- Visible top cover of a small indoor quadcopter; its colour changes by season.
- Datum: ground under the craft's centre; nose −y, z up, mm.
- Meets the hull on an arched seam: z 22.8 amidships, 19.2 at y ±31.5; half width 13.5, narrowing to 10.6. The hull's end walls lean outward 26.7° and rise inside the cover.
- Four shoulders, 9.2 wide and up to z 26, leave through its sides, swept 36°, toward (±18.5, ±19.8).
- Under it: two cross bars up to z 25.5 at y ±15.1; two 3 mm lamps at (±7.8, −25.8), tips at z 25.7, which must be seen from ahead.
- A red lamp under the tail has no window: it glows through the cover's wall, also while the cell charges.
- Circuit board's top at z 18.5. Screws, 1.4 thick, rise through it at (−6.4, −20.5) and (6.4, 20.5) to z 26.7.
- A thumb presses down with 20 N.
- Total height allowed: 36.
- 200,000 a year.

A thumb's 20 N on a thin cover asks for curvature more than for thickness. The wall is 1 mm of ABS, with round sides and a top crowned by 0.5 to 1 mm, and it peaks at z 32. ABS moulds with a polished surface and takes any colour, but the red lamp must glow through it at the tail. White and pale colours let it; black and other dark, opaque ones would hide it, so they are ruled out.

The ends stay open, because the hull's end walls fill them. A rebate leaves a 0.5 mm lip over those walls and locates the cover. Arches in the sides let the shoulders through; their flanks lean 3.5° so that the mould shuts cleanly. Two windows in the front creases show the lamps.

No screw shows from above. Two bosses of 3.3 mm reach down to the board, so they also clamp it. Their lower 4.2 mm is bored clear of the thread, and the screws bite in the last 4 mm, close under the top.

The model, in CadQuery:

```python
"""Canopy."""

import cadquery as cq
from math import cos, radians, tan

PIVOT_X, PIVOT_Y = 18.5, 19.8
SHOULDER_SWEEP = 36
CORNERS = {"front left": (1, -1), "rear right": (-1, 1), "rear left": (1, 1), "front right": (-1, -1)}
WALL = 1
DRAFT = 1
RIB_DRAFT = 0.6
SHUT_OFF = 3.5  # the lean of an opening's edge where the mould's halves shut on each other
BELLY_Z = 8.4
BELLY_END = 26.2
WAIST_HALF = 13.45
END_LEAN = 26.7  # the tail leans as the nose does
SEAM_Z, SEAM_END, SEAM_DROP, SIDE_TAPER = 22.8, 31.5, 3.6, 2.9
CREASE = [  # y, the crease's x and z, the crown over it
    (-35, 7.9, 20.8, 0.5),
    (-28, 9.1, 25.8, 0.6),
    (-21, 9.9, 28.7, 0.7),
    (-14, 10.4, 30.3, 0.7),
    (-7, 10.7, 31.1, 0.6),
    (0, 11.0, 31.4, 0.55),
    (7, 11.1, 31.3, 0.6),
    (14, 10.9, 30.6, 0.85),
    (21, 10.2, 28.8, 1.0),
    (28, 9.1, 25.8, 0.8),
    (35, 7.9, 20.8, 0.5),
]
SIDE_FULL = 0.78  # how much of the canopy's side stands upright before it turns in
RIM, REBATE, SEAM_PLAY, LIP_ROUND = 0.5, 0.4, 0.15, 0.25  # the canopy's lip over nose and tail
WINDOW = {23: [(8.5, -29.2), (10.1, -26.7), (9.2, -24.5), (6.7, -26)],  # a lamp window's corners at two heights; its faces lean over 3 degrees
          28: [(8.8, -30.9), (12, -27), (9.5, -23.9), (6.1, -25.8)]}
SHOULDER_R = 4.6
SHOULDER_LENGTH = 14
CHEEK_Z = 16.8
CAP_Z1 = 25.85
CAP_SLOPE = 1
CAP_ROUND = 3
SCREW_D = 1.4
PILOT_D = 1.1
CLEAR_D = 1.6
BOARD_Z, BOARD_THICK = 17.7, 0.8
BOARD_TOP = BOARD_Z + BOARD_THICK
POST_X = 6.4
POST_Y = 20.5
BOSS_D, BOSS_STEP, BOSS_CORE = 3.3, 4.2, 9.8
CANOPY_SCREWS = [(-POST_X, -POST_Y), (POST_X, POST_Y)]


def slope(angle):
    return tan(radians(angle))


def seam_z(y):
    return SEAM_Z - SEAM_DROP * (y / SEAM_END) ** 2


def narrowing(y):
    return SIDE_TAPER * (y / SEAM_END) ** 2


def end_y(z):
    return BELLY_END + (z - BELLY_Z) * slope(END_LEAN)


def across(y):
    """A sketch plane across the body."""
    return cq.Workplane("XZ", origin=(0, y, 0))


def heading(name, sweep):
    sx, sy = CORNERS[name]
    return sy * sweep if sx > 0 else 180 - sy * sweep


def pivot(name, sweep):
    """The place of a folding axis, with x pointing outward at this sweep."""
    sx, sy = CORNERS[name]
    return cq.Location((sx * PIVOT_X, sy * PIVOT_Y, 0), (0, 0, 1), heading(name, sweep))


def at_shoulders(shape):
    """A feature of a shoulder, drawn about its pivot, at all the shoulders."""
    return cq.Workplane().newObject([shape.moved(pivot(name, SHOULDER_SWEEP)) for name in CORNERS])


def arch(inset=0):
    """The canopy's crowned top and round sides, running on past the ends and under the seam."""
    sections = []
    for y, x, z, crown in CREASE:
        foot = (WAIST_HALF + 0.08 - narrowing(y) - inset, seam_z(y) - 1 - inset)
        toward_end = (y / SEAM_END) ** 2
        crease = (x - 0.5 * inset, z - inset * (1 + 0.2 * toward_end))
        upright = (SIDE_FULL - 0.2 * toward_end) * (crease[1] - foot[1])
        bend = (foot[0] - upright * slope(DRAFT), foot[1] + upright)
        sections.append(
            across(y)
            .bezier([foot, bend, crease])
            .threePointArc((0, crease[1] + crown), (-crease[0], crease[1]))
            .bezier([(-crease[0], crease[1]), (-bend[0], bend[1]), (-foot[0], foot[1])])
            .close()
            .val()
        )
    return cq.Workplane(obj=cq.Solid.makeLoft(sections))


def between_ends(inset=0):
    """All that lies between the leaning planes of nose and tail."""
    low, high = (end_y(z) - inset / cos(radians(END_LEAN)) for z in (0, 40))
    return (
        cq.Workplane("YZ")
        .polyline([(-low, 0), (low, 0), (high, 40), (-high, 40)])
        .close()
        .extrude(30, both=True)
    )


def under_seam():
    """All that lies under the arched seam of hull and canopy."""
    return (
        cq.Workplane("YZ")
        .moveTo(-37, seam_z(-37))
        .threePointArc((0, seam_z(0)), (37, seam_z(37)))
        .lineTo(80, seam_z(37))
        .lineTo(80, -30)
        .lineTo(-80, -30)
        .lineTo(-80, seam_z(37))
        .close()
        .extrude(80, both=True)
    )


def shoulder_way(play):
    """The way that a shoulder takes through the canopy's side."""
    top = CAP_Z1 + play
    low, high = (SHOULDER_R + play + (CAP_Z1 - CAP_ROUND - z) * slope(SHUT_OFF) for z in (CHEEK_Z, top))
    corners = [(-low, CHEEK_Z, 0), (low, CHEEK_Z, 0), (high, top, 0), (-high, top, 0)]
    section = cq.Face.makeFromWires(cq.Wire.makePolygon([cq.Vector(*p) for p in corners], close=True))
    upper = [v for v in section.Vertices() if v.Center().y > CHEEK_Z + 1]
    section = section.fillet2D(CAP_ROUND + play, upper).moved(cq.Plane.named("YZ").location)
    inward = cq.Vector(-1, 0, slope(CAP_SLOPE)).normalized()
    return cq.Solid.extrudeLinear(section, inward * (SHOULDER_LENGTH - 2))


def lamp_windows():
    sections = [
        cq.Wire.makePolygon([cq.Vector(x, y, z) for x, y in corners], close=True)
        for z, corners in WINDOW.items()
    ]
    return cq.Workplane(obj=cq.Solid.makeLoft(sections)).mirror("YZ", union=True)


def canopy_bosses():
    screws = cq.Workplane("XY", origin=(0, 0, BOARD_TOP)).pushPoints(CANOPY_SCREWS)
    pilots = screws.circle(PILOT_D / 2).extrude(BOSS_CORE)
    cone = cq.Solid.makeCone(CLEAR_D / 2, SCREW_D / 2 + 0.03, BOSS_STEP)
    clearances = screws.eachpoint(lambda loc: cone.moved(loc), True)
    return (
        cq.Workplane("XY", origin=(0, 0, BOARD_TOP))
        .pushPoints(CANOPY_SCREWS)
        .circle(BOSS_D / 2)
        .extrude(12, taper=-RIB_DRAFT)
        .intersect(arch(WALL / 2).union(under_seam()))
        .cut(pilots)
        .cut(clearances)
    )


canopy = (
    arch()
    .intersect(between_ends())
    .edges()
    .filter(lambda edge: abs(edge.Center().y) > SEAM_END and edge.Center().z > seam_z(SEAM_END))
    .fillet(LIP_ROUND)
    .cut(under_seam())
    .cut(arch(WALL))
    .cut(arch(RIM).cut(between_ends(REBATE + SEAM_PLAY)))  # rebates that locate it on nose and tail
    .cut(at_shoulders(shoulder_way(SEAM_PLAY)))
    .cut(lamp_windows())
    .union(canopy_bosses())
)

result = canopy
```
